- Holds the free-running side of a small camera's tilt axis; a motor drives the other side.
- Datum: the plane 13.5 mm out from the camera's middle, on the tilt axis. The camera case's cast side leans 1.2 degrees for draft, and under this part it lies 0.03 to 0.29 mm inside the datum.
- The case wall has an 8 mm hole, and the part is bonded there.
- A fork arm stands 6 mm from the datum, with a round pad 13 mm across. The part turns with the camera and must not touch the pad.
- A 3 mm pin, pressed into the fork from outside, carries a 683 ball bearing (3 x 7 x 3 mm) that sits in this part. The bearing's inner ring is 4.3 mm across, and its outer ring is 4.6 mm inside.
- While the pin is pressed in, an anvil must reach the inner ring from inside the case.
- Load: a few newtons in a knock.
- Yearly need: 2,000.

Bearing seat and spigot must share one axis, or the camera binds as it tilts. That makes it a turned part, in 6061 aluminium for low weight.

The drum is 13 mm across to match the fork's pad, and stands 5.8 mm out from the datum, which leaves 0.2 mm to the fork. A 7.96 mm spigot, 1.6 mm long, enters the case's hole, and the bond holds it. The shoulder can't set it square: pressed against the leaning side, it would tilt the bearing by 1.2 degrees, and a ball bearing bears only about a sixth of a degree. So a jig must hold the seat in line with the tilt axis, and the shoulder at the datum, while a gap-filling epoxy sets in the wedge of 0.03 to 0.29 mm.

The bearing's seat is bored 6.99 mm, a light press on the outer ring, and 3.2 mm deep, so the bearing lies just below the face. A 5 mm hole goes on through. Its edge supports only the outer ring, and it lets the anvil back the 4.3 mm inner ring while the pin goes in, so the balls take no pressing force.

The 3 mm wall round the seat is far more than the load needs.

The part in CadQuery (millimetres):

```python
"""Idler drum. Holds the bearing opposite the tilt motor.
Its z runs outward along the tilt axis from the camera's middle; the datum is at z = 13.5."""

import cadquery as cq

BEARING = (3, 7, 3)
CAMERA_W = 27
DRUM_D = 13
DRUM_IN = CAMERA_W / 2
DRUM_OUT = 19.5


def turned(*profile):
    """A solid of revolution through (radius, height)."""
    return cq.Workplane("XZ").polyline(profile).close().revolve(360, (0, 0), (0, 1))


RING_SEAT = (BEARING[1] - 0.012) / 2      # a light press on the outer ring
DRUM_END = DRUM_OUT - 0.2
DRUM_SPIGOT = [(3.7, DRUM_IN - 1.6), (3.98, DRUM_IN - 1.3), (3.98, DRUM_IN), (DRUM_D / 2, DRUM_IN)]
DRUM_PROFILE = [(DRUM_D / 2, DRUM_END - 0.3), (DRUM_D / 2 - 0.3, DRUM_END)]
DRUM_SEAT = [(RING_SEAT + 0.3, DRUM_END), (RING_SEAT, DRUM_END - 0.3), (RING_SEAT, DRUM_END - 3.2), (2.5, DRUM_END - 3.2)]

result = turned(*DRUM_SPIGOT, *DRUM_PROFILE, *DRUM_SEAT, (DRUM_SEAT[-1][0], DRUM_SPIGOT[0][1]))
```
